- Swings on a 16 mm rod and raises two arms that carry a mower's cutting heads, through 32°.
- Datum: the rod's axis, with the arms level and pointing forward.
- The rod runs between frame walls at x ±179.3. Plain bushes: 18 mm outside, 1 mm flange.
- Arms: 70 mm wide, centred at x ±131, tops 22 mm above the axis. Each hangs on an M6 bolt 62 mm forward. A spring round the bolt, 35 mm long when fitted, presses the arm down.
- The arms turn on the same rod. An arm may float up 8° and must then meet a stop.
- A 6.35 mm steel toothed sector in the middle drives the cradle. Its edge lies 57 mm above the axis, from 38 to 79 mm forward, and 31.5 mm above it from there to 94 mm.
- Worst load: 40 N m from the sector, all on one jammed arm.
- Damp, inside the body. 500 a year.

The cradle has to bridge both arms and pass the sector's torque to either one. I make it from one 2.66 mm S355 sheet, laser cut and bent. Two ears go down to the rod, and a cross plate runs over the arms with its underside at 57 mm, where the springs and the sector meet it.

A jammed arm takes 40 / 0.062 = 645 N. Between sector and ear that bends the plate with 22 N m. A flat strip 50 mm wide would see about 375 MPa and yield. A front edge turned down to 25 mm overall depth brings the bending stress to about 50 MPa. The jammed arm also twists this open section, so that case has to be tested. The same lip ends where an arm meets it at 8°, so it is also the float stop.

The ears' outer faces are at x ±178, which leaves 0.3 mm between bush flanges and frame. Pressed-in M6 nuts take the hanging bolts. The bush seats are reamed after the sector is welded on, so welding can't pull them out of line, and then the whole is zinc plated.

The model, in CadQuery:

```python
"""Lift cradle. Swings on the rod, which lies along x; forward is -y. Each arm (a link, in the names below) hangs from it on a bolt's nut, and is pressed down by a spring."""

import math
import cadquery as cq

SIDES = (1, -1)
T_FRAME = 2.66
CLINCH = {4: (5.4, 7.9, 2), 5: (6.4, 8.7, 2), 6: (8.7, 11, 4)}  # self-clinching nuts: shank, body, height
FRAME_BEND_R = 3
DISC_X = 131
LINK_TOP = 22
LINK_EYE_R = 15
FLOAT = 8
LINK_BUSH = (16, 18, 9, 24, 1)
CRADLE_X, CRADLE_Z, CRADLE_Y, HANGER_Y = 178, 57, (-85, -38), -62


def cos(degrees):
    return math.cos(math.radians(degrees))


def tan(degrees):
    return math.tan(math.radians(degrees))


def touch(point, radius, side):
    """Where a tangent from the point meets a circle about the origin; side is 1 or -1."""
    angle = math.atan2(point[1], point[0]) + side * math.acos(radius / math.hypot(*point))
    return radius * math.cos(angle), radius * math.sin(angle)


LIP_Y = CRADLE_Y[0] - T_FRAME
LIP_Z = LINK_TOP / cos(FLOAT) - LIP_Y * tan(FLOAT)  # a link that has floated fully meets the cradle's lip

top, (front, rear) = CRADLE_Z + T_FRAME, CRADLE_Y
edge = front + FRAME_BEND_R + 4  # where the ears' bends end
ear_rear, ear_front = (rear, CRADLE_Z - 12), (edge, CRADLE_Z - 20)

# the ears and the top between them
inside = (
    cq.Workplane("XY", origin=(0, 0, CRADLE_Z - 100))
    .box(2 * (CRADLE_X - T_FRAME), 200, 100, centered=(True, True, False))
    .edges("|Y and >Z")
    .fillet(FRAME_BEND_R)
)
cradle = (
    cq.Workplane("YZ")
    .circle(LINK_BUSH[1] / 2)
    .moveTo(*ear_rear)
    .lineTo(rear, top)
    .lineTo(edge, top)
    .lineTo(*ear_front)
    .lineTo(*touch(ear_front, LINK_EYE_R, 1))
    .threePointArc((0, -LINK_EYE_R), touch(ear_rear, LINK_EYE_R, -1))
    .close()
    .extrude(CRADLE_X, both=True)
    .edges(cq.selectors.NearestToPointSelector((0, *ear_rear)))
    .fillet(6)
    .edges(cq.selectors.NearestToPointSelector((0, *ear_front)))
    .fillet(10)
    .edges("|Y and >Z")
    .fillet(FRAME_BEND_R + T_FRAME)
    .cut(inside)
)

# the lip
lip = (
    cq.Workplane("YZ")
    .polyline([
        (edge + 1, top), (LIP_Y, top), (LIP_Y, LIP_Z),
        (front, LIP_Z), (front, CRADLE_Z), (edge + 1, CRADLE_Z),
    ])
    .close()
    .extrude(CRADLE_X - 12, both=True)
    .edges(cq.selectors.NearestToPointSelector((0, LIP_Y, top)))
    .fillet(FRAME_BEND_R + T_FRAME)
    .edges(cq.selectors.NearestToPointSelector((0, front, CRADLE_Z)))
    .fillet(FRAME_BEND_R)
)

# the holes for the hangers' nuts
holes = (
    cq.Workplane("XY", origin=(0, HANGER_Y, top))
    .pushPoints([(s * DISC_X, 0) for s in SIDES])
    .circle(CLINCH[6][0] / 2)
    .extrude(-T_FRAME)
)

result = cradle.union(lip).cut(holes)
```
